Behind each big drive of a robot arm sit a circuit board and a brake that must be covered, yet reached on site with a hand tool. The cover closes a barrel 151 mm across whose rim lies on a plane tilted 20°, crossing the barrel's axis at 53.9 mm above the datum, the centre of the housing; a 3 mm foam gasket lies on that rim. Six posts with M3 threads stand on a 130 mm circle every 60° from 30°. Their tops are at 84.1, 79.1, 71.1, 71.1, 79.1 and 84.1 mm, highest where the rim is highest. Expect splashes, knocks and 8,000 pieces a year; nothing should stand higher than 110 mm above the datum.

PC-ABS takes knocks, and 8,000 a year pay for a mould, though they fill only some 130 hours of its time at a minute each. The wall is 2.5 mm except at the rim, and the sides lean in 4° so that the cap leaves the mould. The parting line follows the slanted rim, where a 3 mm high bead reaches over the gasket's outer edge.

The cap seats on the posts, not on the foam. Its rim then stands 2 mm off the housing and squeezes the 3 mm gasket by a third, however hard the screws are turned.

Each screw sits at the bottom of an open scoop 8 mm wide, with a 2.5 mm floor on its post, so one short M3 screw serves all three post heights. The crown slants 7° and crosses the axis at 90 mm, above the tallest posts, with a 12 mm round edge.

The model, in CadQuery:

```python
"""Large cap."""

import math
import cadquery as cq

CLEARANCE = {2: 2.4, 3: 3.4, 4: 4.5, 5: 5.5, 6: 6.6, 8: 9}
BOSS_FILLET = 0.8


def polar(radius, angle):
    return radius * math.cos(math.radians(angle)), radius * math.sin(math.radians(angle))


def tan(angle):
    return math.tan(math.radians(angle))


def evenly(count, first=0):
    return tuple(first + 360 * k / count for k in range(count))


def slanted(z, angle):
    """A plane across the axis at z that rises towards +x."""
    x, rise = polar(1, angle)
    return cq.Plane(origin=(0, 0, z), xDir=(x, 0, rise), normal=(-rise, 0, x))


class Screws:
    """A ring of screws."""

    def __init__(self, size, length, circle, angles):
        self.size = size
        self.length = length
        self.circle = circle
        self.angles = angles

    @property
    def points(self):
        return [polar(self.circle / 2, a) for a in self.angles]


BEAD = 3
CAP_DRAFT = 4
SCOOP_R = 4
CAP_SEAT = 2.5
SPACER = 15
BOARD = 1.6


class JointSize:
    """The sizes of one joint module, and the levels along its axis that follow from them. Bearings and seals: bore, outside, width."""

    def __init__(self, r, out, band, rim, rim_angle, crown, crown_angle, crown_edge, cap_screws, cap_wall, standoffs,
                 race_web, cup_length, seal, front, stack, coil, plate):
        self.r = r
        self.rim, self.rim_angle = rim, rim_angle
        self.crown, self.crown_angle, self.crown_edge = crown, crown_angle, crown_edge
        self.cap_screws, self.cap_wall = cap_screws, cap_wall
        self.z_mouth = -out + band / 2
        self.z_race = self.z_mouth + 0.5
        self.z_cup = self.z_race + race_web
        self.z_web = self.z_cup + cup_length
        self.z_front = self.z_web + seal[2] + 1
        self.z_lip = self.z_front + front[2]
        self.z_floor = self.z_lip + 1
        self.z_stack = self.z_floor + 1 + coil
        self.z_plate = self.z_stack + stack + coil + 2
        self.z_deck = self.z_plate + plate
        self.z_board = self.z_deck + SPACER
        self.cap_seats = [self.z_board + BOARD + length + CAP_SEAT for length in standoffs]
        self.rim_plane = slanted(rim, rim_angle)
        self.crown_plane = slanted(crown, crown_angle)


LARGE = JointSize(
    r=75.5, out=88, band=14, rim=56, rim_angle=20, crown=90, crown_angle=7, crown_edge=12,
    cap_screws=Screws(3, 6, 130, evenly(6, 30)),
    cap_wall=2.5, standoffs=(25, 20, 12, 12, 20, 25),
    race_web=10, cup_length=41.5,
    seal=(45, 65, 7), front=(40, 62, 12),
    stack=28, coil=6, plate=7.5)


def dome(j, wall):
    """The cap's outside, or with a wall its inside: a cone under a slanted crown with a round edge."""
    low = j.rim - j.r * tan(j.rim_angle) - 4
    cone = cq.Solid.makeCone(j.r - wall, j.r - wall - 100 * tan(CAP_DRAFT), 100, pnt=cq.Vector(0, 0, low))
    above = cq.Workplane(j.crown_plane).workplane(offset=-wall).rect(400, 400).extrude(100)
    return cq.Workplane(obj=cone).cut(above).faces(">Z").edges().fillet(j.crown_edge - wall)


def scoops(j, wall):
    """The open pockets for the cap screws, or with a wall the bosses behind them."""
    pockets = cq.Workplane()
    for angle, z in zip(j.cap_screws.angles, j.cap_seats):
        width = 2 * (SCOOP_R + wall)
        pocket = (
            cq.Workplane("XY", origin=(j.cap_screws.circle / 2 + 6, 0, z - CAP_SEAT * bool(wall)))
            .slot2D(12 + width, width)
            .extrude(20, taper=-3)
            .rotate((0, 0, 0), (0, 0, 1), angle)
        )
        pockets = pockets.union(pocket)
    return pockets


def cap_outside(j):
    bead = cq.Workplane(obj=cq.Solid.makeCone(j.r + 1.4, j.r + 0.2, 100))
    above = cq.Workplane(j.rim_plane).workplane(offset=BEAD).rect(400, 400).extrude(200)
    below = cq.Workplane(j.rim_plane).rect(400, 400).extrude(-200)
    return bead.cut(above).union(dome(j, 0)).cut(below).cut(scoops(j, 0))


def cap_inside(j):
    body = dome(j, j.cap_wall)
    bosses = scoops(j, j.cap_wall)
    skin = body.val().Shells()[0]

    def at_boss_root(edge):
        """Whether an edge lies where a boss meets the dome."""
        middle = cq.Vertex.makeVertex(*edge.positionAt(0.5).toTuple())
        return skin.distance(middle) < 1e-3 and bosses.val().distance(middle) < 1e-3

    inside = body.cut(bosses).edges().filter(at_boss_root).fillet(BOSS_FILLET)
    for (x, y), z in zip(j.cap_screws.points, j.cap_seats):
        inside = inside.union(
            cq.Workplane("XY", origin=(x, y, z)).circle(CLEARANCE[3] / 2).extrude(-(CAP_SEAT + 1))
        )
    return inside


j = LARGE

result = cap_outside(j).cut(cap_inside(j))
```
